Two syringe pumps in a laboratory analyzer share four vertical guide rods, and one part must tie the rods' lower ends together, 300 times a year. With the origin midway along the row of rods (x right, y back), the rods are 6 mm thick, stand at x = ±9 and ±35 and are tapped M3, 9 mm deep; on top, two optical switches need M3 threads at x = ±22, y = -9 and 10, and from below a removable cover hangs on two M3 thumb screws at x = ±12, y = -10, against spacers 10 mm across. A pump that overruns presses down with up to 100 N through sleeves on its two rods, water may drip on the part, and it has to pass through an opening 85 mm wide.

The rods must end at the same spacing as they start, so this is a plate with all its holes milled in one set-up. It is 6061, 6 mm thick, and stays bare.

Each rod stands in a 6 mm seat, 2 mm deep, which fixes its place. A 3.4 mm hole below takes an M3 x 12 screw from underneath. With 4 mm of plate under the rod, 8 mm of the screw is in the rod's 9 mm thread. An overrunning pump presses right beside these screws, so the plate hardly bends.

At 81 mm wide the plate leaves 5.5 mm outside the end rods' axes and passes the opening with 2 mm a side. It is 32 mm deep. The front edge lies 5 mm ahead of the thumb screws, so the 10 mm spacers bear fully. The M3 threads for switches and thumb screws go right through, two diameters long.

CAD program (OpenSCAD, mm):

```openscad
// Pump foot. Here the origin lies on the underside, 17 mm in front of the row of rods.

$fn = 96;
eps = 0.01;

CLEAR_3 = 3.4;

// Places mirrored about x = 0.
function pair(x, ys) = [for (y = ys, side = [-1, 1]) [side * x, y]];

BOX_SCREWS = pair(12, [7]);
SWITCH_EARS = 9.5;
PUMP_X = 22;
PUMP_ROD_X = 13;
PUMP_ROD_Y = 17;
PUMP_ROD_D = 6;
PUMP_FOOT_T = 6;
PUMP_FOOT_W = 81;
PUMP_FOOT_Y = [2, 34];
PUMP_SEAT = 2;
PUMP_FLAG_Y = 17.5;
PUMP_RODS = [for (side = [-1, 1], p = pair(PUMP_ROD_X, [PUMP_ROD_Y])) [side * PUMP_X + p[0], p[1]]];
PUMP_SWITCH_HOLES = pair(PUMP_X, [PUMP_FLAG_Y - SWITCH_EARS, PUMP_FLAG_Y + SWITCH_EARS]);

// Holes of the given depth, down from the top face.
module bore(places, d, depth) {
    for (p = places)
        translate([p[0], p[1], PUMP_FOOT_T - depth])
            cylinder(d = d, h = depth + eps);
}

// A rectangle between the given edges.
module slab(xs, ys, r) {
    offset(r = r) offset(delta = -r)
        translate([xs[0], ys[0]])
            square([xs[1] - xs[0], ys[1] - ys[0]]);
}

difference() {
    linear_extrude(height = PUMP_FOOT_T)
        slab([-PUMP_FOOT_W / 2, PUMP_FOOT_W / 2], PUMP_FOOT_Y, 4);
    bore(PUMP_RODS, CLEAR_3, PUMP_FOOT_T + eps);
    bore(PUMP_RODS, PUMP_ROD_D, PUMP_SEAT);
    bore(concat(PUMP_SWITCH_HOLES, BOX_SCREWS), 3, PUMP_FOOT_T + eps);
}
```
